A robot's thigh turns on a motor joint at each end. This part passes the motor's torque into two of the thigh's four rods; 32 are needed a year.

Datum: z along the joint axis from the motor clamp's middle, +x along the thigh.

- Rods: 7 mm, at y = ±5.25, z = −50.2, starting at x = 25, each with an M3 cross thread at x = 31 facing −z.
- Bearing: 37 mm outside, z = −45 to −41; the part must hold it from the −z side.
- Motor output: square hub 8.97 mm with corners of radius 1.7 mm, z = −56 to −46, locked by an M3 set screw from −x at z = −53.
- Stops: two 84° lugs on the motor housing end at z = −50. At mid travel the one of radius 7.7 to 11.1, its inner corners rounded to 1.2 mm, is centred on +x, that of 11.7 to 14.5 on −x. They must stop 78° either way.
- Gearhead screw heads reach z = −46.65.
- Torque: 4.5 N m driving; 30 N m on the stops, where the motor's clamp slips.

Torque enters at a 9 mm square and leaves through two rods. One milled block of 6061-T6 keeps both true to the bearing.

The eye is 40 mm across and 15.5 mm deep. The bearing's bore ends in a 35 mm shoulder at z = −45. Under it lie the stop tracks: a 120° land for the inner lug and two 22° ribs for the outer. Both lugs land together, so 30 N m over 22.5 mm gives 1.33 kN each as a pure couple. The inner lug bears on about 2.2 × 3 mm, or 200 MPa, within the alloy's yield of about 275.

The square's corners have a radius of 1.6 mm, so a 3 mm cutter can make them. The set screw runs in a web that the outer lug clears by 0.4 mm.

A lug, 21 mm wide and 10.5 mm thick, holds 12 mm of each rod in a reamed socket. Countersunk M3 screws lock the rods. At the stops each could see 30 N m / 10.5 mm = 2.9 kN, more than it bears alone, so the sockets must share it: to be tested.

CAD program (FreeCAD, mm):

```python
"""Drive eye."""

import math

import FreeCAD as App
import Part
from FreeCAD import Vector

KNEE_RANGE = (0, 150)
LEAD = 0.4  # lead-in chamfer
CLEAR = {2: 2.1, 2.5: 2.9, 3: 3.4, 4: 4.5, 5: 5.5}
SINK_D = 6.7  # countersink for ISO 10642 M3
FLAT_L = 10
BEARING_OD = 37
FRONT_BEARING = -45
SHOULDER_D = 35
STOP_SWEEP = 84
STOP_END = -50
OVERRUN = 3
TRACK_BOSS_R, TRACK_SPLIT_R, TRACK_FLOOR, TRACK_CORNER, RIB_SWEEP = 7.3, 11.4, -54, 1.6, 22
WEB_W, WEB_TOP, WEB_SWEEP = 5.6, STOP_END - 0.4, 60  # the set screw's web, which the outer lug passes over
EYE_IN = 40.5
DRIVE_OUT = -56
DRIVE_EYE_D = 40
DRIVE_FLOOR = -47
SQUARE, SQUARE_R = 9, 1.6
HUB_SCREW_Z = -53  # the set screw passes through the hub onto the shaft's flat, and takes up the square's play
BLEND_R = 3.5
LUG_W, LUG_END, LUG_T, LUG_SCREW_X = 21, 37, 10.5, 31
ROD_D, ROD_Y, ROD_INSET, ROD_FROM = 7, 5.25, 5.8, 25
EYE_TRAVEL = KNEE_RANGE[1] - KNEE_RANGE[0]


def revolved(profile):
    """A round piece, from the (diameter, z) corners of its half section."""
    points = [Vector(d / 2, 0, z) for d, z in profile]
    face = Part.Face(Part.makePolygon(points + points[:1]))
    return face.revolve(Vector(0, 0, 0), Vector(0, 0, 1), 360)


def uprights(shape):
    """The straight edges along z."""
    return [e for e in shape.Edges if e.BoundBox.XLength < 0.01 and e.BoundBox.YLength < 0.01]


def drills(holes):
    """What the drills take out, each with its 118 degree point."""
    bodies = []
    # kind: plain, tapped, reamed or sunk; depth at full diameter
    for at, along, d, depth, kind in holes:
        mouth = {"sunk": SINK_D, "reamed": d + 2 * LEAD}.get(kind)
        entry = [(mouth, 0), (d, (mouth - d) / 2)] if mouth else [(d, 0)]
        body = revolved([(0, 0), *entry, (d, depth), (0, depth + 0.3 * d)])
        body.Placement = App.Placement(Vector(*at), App.Rotation(Vector(0, 0, 1), Vector(*along)))
        bodies.append(body)
    return bodies


def sector(inner, outer, middle, sweep, floor):
    """A ring sector from floor up to DRIVE_FLOOR."""
    def point(radius, angle):
        a = math.radians(angle)
        return Vector(radius * math.cos(a), radius * math.sin(a), floor)

    start, end = middle - sweep / 2, middle + sweep / 2
    wire = Part.Wire([
        Part.Arc(point(inner, start), point(inner, middle), point(inner, end)).toShape(),
        Part.LineSegment(point(inner, end), point(outer, end)).toShape(),
        Part.Arc(point(outer, end), point(outer, middle), point(outer, start)).toShape(),
        Part.LineSegment(point(outer, start), point(inner, start)).toShape(),
    ])
    return Part.Face(wire).extrude(Vector(0, 0, DRIVE_FLOOR - floor))


def eye_outline(d, width, end, z, height):
    """A round eye with a lug or arm along +x."""
    body = Part.makeCylinder(d / 2, height, Vector(0, 0, z))
    body = body.fuse(Part.makeBox(end, width, height, Vector(0, -width / 2, z))).removeSplitter()
    body = body.makeFillet(BLEND_R, [e for e in uprights(body) if 0 < e.CenterOfMass.x < d / 2 - 0.01])
    return body.makeFillet(1, [e for e in uprights(body) if e.CenterOfMass.x > end - 0.01])


def drive_square():
    body = Part.makeBox(SQUARE, SQUARE, FLAT_L, Vector(-SQUARE / 2, -SQUARE / 2, DRIVE_OUT))
    return body.makeFillet(SQUARE_R, uprights(body))


def stop_tracks(travel):
    """The lugs' two tracks, round the inner lug's land, the outer lug's two ribs and the set screw's web."""
    land = 360 - STOP_SWEEP - travel - 2 * OVERRUN
    depth = DRIVE_FLOOR - TRACK_FLOOR
    base = Vector(0, 0, TRACK_FLOOR)
    body = Part.makeCylinder(SHOULDER_D / 2, depth, base)
    body = body.cut(Part.makeCylinder(TRACK_BOSS_R, depth, base))
    body = body.cut(sector(SQUARE / 2, TRACK_SPLIT_R, 180, land, TRACK_FLOOR))
    for s in (-1, 1):
        body = body.cut(sector(TRACK_SPLIT_R, DRIVE_EYE_D / 2, s * (land - RIB_SWEEP) / 2, RIB_SWEEP, TRACK_FLOOR))
    body = body.cut(Part.makeBox(DRIVE_EYE_D / 2, WEB_W, depth, Vector(-DRIVE_EYE_D / 2, -WEB_W / 2, TRACK_FLOOR)))
    body = body.removeSplitter()
    corners = []
    for e in uprights(body):
        c = e.CenterOfMass
        tip = abs(math.hypot(c.x, c.y) - TRACK_SPLIT_R) < 0.01 and abs(c.y) > WEB_W
        if abs(c.y) > 1 and not tip:
            corners.append(e)
    return body.makeFillet(TRACK_CORNER, corners)


def web_passage():
    body = sector(TRACK_SPLIT_R, SHOULDER_D / 2, 180, WEB_SWEEP, WEB_TOP)
    return body.makeFillet(TRACK_CORNER, uprights(body))


def drive_seat(shoulder):
    """For a 6706, H7."""
    return revolved([(0, DRIVE_FLOOR), (SHOULDER_D, DRIVE_FLOOR), (SHOULDER_D, shoulder), (BEARING_OD, shoulder),
                     (BEARING_OD, -EYE_IN - LEAD), (BEARING_OD + 2 * LEAD, -EYE_IN), (0, -EYE_IN)])


HUB_SCREW_HOLES = [((-DRIVE_EYE_D / 2, 0, HUB_SCREW_Z), (1, 0, 0), CLEAR[3], 6, "plain"),
                   ((-DRIVE_EYE_D / 2, 0, HUB_SCREW_Z), (1, 0, 0), 3, 19, "tapped")]


def lug_holes(face):
    """Two rod sockets, and a countersunk screw hole into each from the lug's outer face."""
    inward = -math.copysign(1, face)
    return ([((LUG_SCREW_X, y, face), (0, 0, inward), CLEAR[3], ROD_INSET - 1, "sunk") for y in (-ROD_Y, ROD_Y)]
            + [((LUG_END, y, face + inward * ROD_INSET), (-1, 0, 0), ROD_D, LUG_END - ROD_FROM + 1, "reamed") for y in (-ROD_Y, ROD_Y)])


eye = eye_outline(DRIVE_EYE_D, LUG_W, LUG_END, DRIVE_OUT, LUG_T)
eye = eye.fuse(Part.makeCylinder(DRIVE_EYE_D / 2, -EYE_IN - DRIVE_OUT, Vector(0, 0, DRIVE_OUT))).removeSplitter()
eye = eye.makeChamfer(LEAD, [e for e in eye.Edges if abs(e.CenterOfMass.z - DRIVE_OUT) < 0.01])
for tool in [drive_seat(FRONT_BEARING), stop_tracks(EYE_TRAVEL), web_passage(), drive_square(),
             *drills(HUB_SCREW_HOLES + lug_holes(DRIVE_OUT))]:
    eye = eye.cut(tool).removeSplitter()

result = eye
Part.show(result)
```
